This housing holds a robot joint's motor and reducer, 55 N m at peak, and slides into a 60.4 mm bore; 1,000 are needed a year. Measured back from its front face, where six M3 screws on a 53.5 mm circle hold it and a 34 mm hub turns in its mouth, it takes a 30x46x8 crossed-roller bearing, then a fixed gear ring whose 45.9 mm nose clamps that bearing's outer ring and whose flange, 54.8 mm across, starts 13.5 mm behind the bearing, held with the motor's carrier by eight M2 screws and four 2.5 mm pins on a 50.5 mm circle. Behind that a 52.8 mm rotor spins, a 55 mm cap closes the rear at 65 mm with four radial M2.5 screws, and a 10 mm wide lead plug enters from the side 56 to 61 mm back.

Everything that must run true sits in this one piece, so I turn it from 6061 tube with all its seats in one chucking. The outside is 60 mm, which slides into the 60.4 mm bore.

A 1 mm lip at the front stops the bearing. Its seat is 45.98 mm, a light press. The step for the gear ring lies 22.3 mm back, 0.2 mm short of where the ring's flange comes to rest. The M2 screws therefore pull across an open gap, and the ring's nose always clamps the bearing.

Behind the step the bore opens to 55 mm. That leaves a 2.5 mm wall and 1.1 mm beside the rotor. The pins take the gear's torque: 55 N m at 25 mm radius is 2,200 N, or 550 N on each. The six M3 threads are 7.5 mm deep, in the thick front. A notch 12.4 mm wide, open to the rear, lets the plug in from outside. The housing is anodised with its fits masked.

CAD program (build123d, mm):

```python
"""Large drive housing."""

import math
from collections import namedtuple
from build123d import *

PITCH = {2: 0.4, 2.5: 0.45, 3: 0.5, 4: 0.7, 5: 0.8}
CLEAR = {2: 2.2, 2.5: 2.9, 3: 3.4, 5: 5.5}
SUNK_HEAD = 2.24  # ISO 10642: head over thread diameter
FIT = 0.04
TIGHT = 0.02
EDGE = 0.3
REAM = 0.01
PILOT_SLIP = 0.05
LIP = 1
GEAR_FLANGE = 1.5
BASE_DISC = 2
WINDING = 1.5
PILOT_DEPTH = 1.5
CAP_FLANGE = 1
BOARD = 1.2
CLAMP_GAP = 0.2  # stays open under the screws that clamp a ring of the output bearing, which may be 0.12 narrow
HEAD_FLATS, HEAD_CORNERS, HEAD_DEEP = 45.8, 51, 10  # of the flanged drive
HEAD_SCREW, HEAD_THREAD, HEAD_DOWEL, HEAD_DOWEL_TOP = 11, 7, (2.5, 6), 2.5  # its screws stand 11 degrees off the diagonals
RING_PIN = (2.5, 4)
RING_MAGNET = (18, 26, 1)
OUTPUT_RING = 62
PLUG_ROOM = 0.9


class Drive(namedtuple("Drive", "size family od length bore race seat race_width lip hub mouth module gears stator stack poles shaft ball boss screw mounts mount_pcd "
                                "out_pcd pilot base_pcd base_screws cap_screw cap_angles rear_pcd axle axle_length ports phase_ways register rod rated peak")):
    """One size of joint drive, with the planes of its stack from the front face back."""

    z_output = property(lambda s: -s.lip - CLAMP_GAP)
    z_gears = property(lambda s: -s.lip - s.race_width)
    z_plate = property(lambda s: s.z_gears - 2)
    z_step = property(lambda s: (s.z_plate + s.z_base) / 2)
    z_base = property(lambda s: s.z_gears - s.gears)
    z_shoulder = property(lambda s: s.z_base + GEAR_FLANGE + CLAMP_GAP * bool(s.lip))
    z_core = property(lambda s: s.z_base - BASE_DISC - 2.5)
    z_tail = property(lambda s: s.z_core - s.stack)
    z_hub = property(lambda s: s.z_tail - WINDING - 0.5)
    z_magnets = property(lambda s: s.z_hub - 2)
    z_sensed = property(lambda s: s.z_magnets - RING_MAGNET[2])
    z_cap = property(lambda s: s.z_magnets - 3 - BOARD)
    z_screws = property(lambda s: (s.z_cap - s.length + CAP_FLANGE) / 2 + 0.5)
    cap_depth = property(lambda s: s.length + s.z_cap)
    drum = property(lambda s: (OUTPUT_RING + 8.5) * s.module)
    board = property(lambda s: s.bore - 1)
    board_pcd = property(lambda s: s.bore - 6)
    rotor = property(lambda s: s.bore - 2.2)
    nose = property(lambda s: s.shaft - 0.2)
    room = property(lambda s: s.bore / 2 - 5 - 1.5 * bool(s.rear_pcd))


SMALL = Drive("small", "small", od=44, length=45, bore=39.6, race=20, seat=31, race_width=5, lip=LIP, hub=24, mouth=28, module=0.4, gears=12.5, stator=32, stack=8, poles=12,
              shaft=6, ball=13, boss=16, screw=2.5, mounts=4, mount_pcd=39, out_pcd=16, pilot=9, base_pcd=35.4, base_screws=4, cap_screw=2, cap_angles=(0, 120, 240),
              rear_pcd=0, axle=8, axle_length=4, ports=(-40, 40), phase_ways=6, register=0, rod=32, rated=12, peak=24)
LONG = SMALL._replace(size="long", length=53, stack=16, register=34, rod=40, rated=16, peak=30)  # twice the motor; its gears set the rating
FLANGED = SMALL._replace(size="flanged", length=47, race=25, seat=41, race_width=8, lip=0, hub=28.5, mouth=36, mounts=8, mount_pcd=46, axle=0, axle_length=0)
MEDIUM = Drive("medium", "large", od=60, length=56, bore=55, race=30, seat=46, race_width=8, lip=LIP, hub=34, mouth=43, module=0.6, gears=15, stator=47, stack=10, poles=18,
               shaft=8, ball=16, boss=20, screw=3, mounts=6, mount_pcd=53.5, out_pcd=24, pilot=14, base_pcd=50.5, base_screws=8, cap_screw=2.5, cap_angles=(65, 115, 245, 295),
               rear_pcd=48, axle=15, axle_length=8, ports=(0,), phase_ways=8, register=0, rod=40, rated=18, peak=36)
LARGE = MEDIUM._replace(size="large", length=66, stack=20, rod=50, rated=32, peak=55)
BLOCK_X = -50
BLOCK_HALF = 18
DOWEL = 4
Lap = namedtuple("Lap", "end low high screws dowels dowel")
Fork = namedtuple("Fork", "axis drive plate foot tail port notch")
SHOULDER_FORK = Fork("shoulder", LARGE, 4, Lap(BLOCK_X, -BLOCK_HALF, BLOCK_HALF, [(-45.5, -13.5), (-45.5, 13.5)], [(-35.5, -13.5), (-35.5, 13.5)], DOWEL),
                     Lap(57, -16, 16, [(39.5, 10.5), (46, 0), (52.5, -10.5)], [(39.5, -10.5), (52.5, 10.5)], 5), 180, 35)
Seat = namedtuple("Seat", "fork drive rear neck face plate half hole screw entry")  # a roll drive goes in sideways, by entry behind its place
J3_SEAT = Seat(SHOULDER_FORK, LONG, 35, 90, 111, 5, 20, LONG.register, (96, 14), 1.8)
J3_DOWEL = (3, 14)
TUBE_FOOT = 4
SUB, CUT = Mode.SUBTRACT, Mode.INTERSECT
X, Y, Z = Vector(1, 0, 0), Vector(0, 1, 0), Vector(0, 0, 1)


def at(x, y, z, way=Z, x_dir=None):
    """A place whose Z points along way: out of the face, for a hole or a screw."""
    return Location(Plane((x, y, z), x_dir=x_dir, z_dir=way))


def polar(r, angle):
    return r * math.cos(math.radians(angle)), r * math.sin(math.radians(angle))


def circle_of(pcd, count, z=0, start=0, way=Z):
    return [at(*polar(pcd / 2, start + 360 * k / count), z, way) for k in range(count)]


def radial(r, z, angles):
    return [at(*polar(r, a), z, Vector(*polar(1, a), 0)) for a in angles]


def outline(*corners):
    """A face through corners (u, v) or (u, v, radius)."""
    with BuildSketch(mode=Mode.PRIVATE) as sketch:
        Polygon(*(c[:2] for c in corners), align=None)
        for u, v, r in (c for c in corners if len(c) == 3):
            fillet(sketch.vertices().sort_by_distance((u, v, 0))[0], r)
    return sketch.face()


def rectangle(u0, u1, v0, v1, r=0):
    return outline(*((u, v, r) if r else (u, v) for u, v in ((u0, v0), (u1, v0), (u1, v1), (u0, v1))))


def disc(r, u=0, v=0):
    return Face(Wire.make_circle(r)).moved(Pos(u, v))


def prism(face, axis, start, end):
    """A face drawn in (y, z), (x, z) or (x, y), extruded along X, Y or Z."""
    plane, way = {"X": (Plane.YZ, X), "Y": (Plane.XZ, Y), "Z": (Plane.XY, Z)}[axis]
    return Solid.extrude((plane * face).translate(way * start), way * (end - start))


def slab(face, axis, start, end, mode=Mode.ADD):
    add(prism(face, axis, start, end), mode=mode)


def chamfered(points):
    """A lathe outline of (r, z), where (r, z, c) is a corner broken by c."""
    out = []
    for before, (r, z, *c), after in zip(points[-1:] + points, points, points[1:] + points[:1]):
        for other in (before, after) if c else ():
            step = c[0] / math.dist((r, z), other[:2])
            out.append((r + (other[0] - r) * step, z + (other[1] - z) * step))
        out += [] if c else [(r, z)]
    return out


def revolved(points):
    return Solid.revolve(Face(Wire.make_polygon([(r, 0, z) for r, z in chamfered(points)])), 360, Axis.Z)


def turned(points, place=Location(), mode=Mode.ADD):
    add(revolved(points).moved(place), mode=mode)


def drilled(places, steps, proud=0.5):
    """Holes of the outline steps (r, z), cut down from each place."""
    tool = revolved([(0, proud), (steps[0][0], proud), *steps, *([(0, steps[-1][1])] if steps[-1][0] else [])])
    add([tool.moved(place) for place in places], mode=SUB)


def blind(places, d, depth):
    drilled(places, [(d / 2, -depth), (0, -depth - 0.3 * d)])


def tapped(places, d, depth):
    """Blind threads, with two pitches of drilled hole and the drill's point under them."""
    core, floor = d - PITCH[d], depth + 2 * PITCH[d]
    drilled(places, [(d / 2, -depth), (core / 2, -depth), (core / 2, -floor), (0, -floor - 0.3 * core)])


def countersunk(places, d, depth):
    head, hole = SUNK_HEAD * d / 2, CLEAR[d] / 2
    drilled(places, [(head + 0.3, 0.3), (hole, hole - head), (hole, -depth)])


def dowel_holes(places, d, depth):
    """Blind, and reamed to grip a dowel that goes in so deep."""
    blind(places, d - REAM, depth + 0.6)


def mount_holes(s, z=0):
    if s is FLANGED:
        return [place for side in (1, -1) for place in circle_of(s.mount_pcd, s.mounts // 2, z, 45 + side * HEAD_SCREW)]
    return circle_of(s.mount_pcd, s.mounts, z, 180 / s.mounts)


def mount_dowels(s, z):
    """The two dowels that take the housing's torque, on a roll drive and at the crank."""
    return circle_of(s.mount_pcd, 2, z, 45 if s is FLANGED else 90)


def head_outline(flats=0, corners=0, blend=0):
    """The flanged drive's square head, grown by so much."""
    half = HEAD_FLATS / 2 + flats
    head = (disc(HEAD_CORNERS / 2 + corners) & rectangle(-half, half, -half, half)).face()
    return head.fillet_2d(blend, head.vertices()) if blend else head


def base_holes(s, z):
    return circle_of(s.base_pcd, s.base_screws, z, 180 / s.base_screws, -Z)


def ring_pins(s, z):
    return circle_of(s.base_pcd, 4, z, 0, -Z)


def cap_screws(s):
    return radial(s.od / 2 - 0.15, s.z_screws, s.cap_angles)


def notch(angle, width, start, end):
    """An opening through a round wall, from start to end along Z."""
    slab(rectangle(8, 40, -width / 2, width / 2).moved(Rot(0, 0, angle)), "Z", start, end, SUB)


def housing_outline(s):
    end, seat, ring = CAP_FLANGE - s.length, (s.seat - TIGHT) / 2, (s.register - FIT) / 2
    rear = [(s.od / 2, end, EDGE), (s.bore / 2, end, EDGE), (s.bore / 2, s.z_shoulder)]
    if s is FLANGED:  # its bearing goes in from the front, and stands proud
        head, web, relief = HEAD_CORNERS / 2, (SMALL.seat - TIGHT) / 2, s.z_gears - 0.5
        return [(seat, -CLAMP_GAP, EDGE), (head, -CLAMP_GAP, EDGE), (head, -HEAD_DEEP), (s.od / 2, -HEAD_DEEP), *rear,
                (web, s.z_shoulder, EDGE), (web, relief), (s.mouth / 2, relief), (s.mouth / 2, s.z_gears), (seat, s.z_gears)]
    front = [(s.mouth / 2, PILOT_DEPTH, EDGE), (ring, PILOT_DEPTH, EDGE), (ring, 0)] if s.register else [(s.mouth / 2, 0, EDGE)]
    return [*front, (s.od / 2, 0, 0.5), *rear, (seat, s.z_shoulder, EDGE), (seat, -s.lip), (s.mouth / 2, -s.lip)]


s = LARGE

with BuildPart() as housing:
    turned(housing_outline(s))
    for angle in s.ports:  # the bus plugs go in here, from outside
        notch(angle, 12.4, -s.length, s.z_cap + PLUG_ROOM)
    if s is FLANGED:
        slab(head_outline(corners=1), "Z", -s.length, 0, CUT)
        dowel_holes(mount_dowels(s, -CLAMP_GAP), HEAD_DOWEL[0], HEAD_DOWEL[1] - HEAD_DOWEL_TOP - CLAMP_GAP)
    if s is LONG:
        blind(mount_dowels(s, 0), J3_DOWEL[0] + PILOT_SLIP, J3_DOWEL[1] - J3_SEAT.plate - TUBE_FOOT + 0.6)
    tapped(mount_holes(s, 0 if s.lip else -CLAMP_GAP), s.screw, 2.5 * s.screw if s.lip else HEAD_THREAD)
    tapped(base_holes(s, s.z_shoulder), 2, 5.2)
    blind(ring_pins(s, s.z_shoulder), RING_PIN[0] + PILOT_SLIP, RING_PIN[1] + 0.6)
    countersunk(cap_screws(s), s.cap_screw, 3)

result = housing.part
```
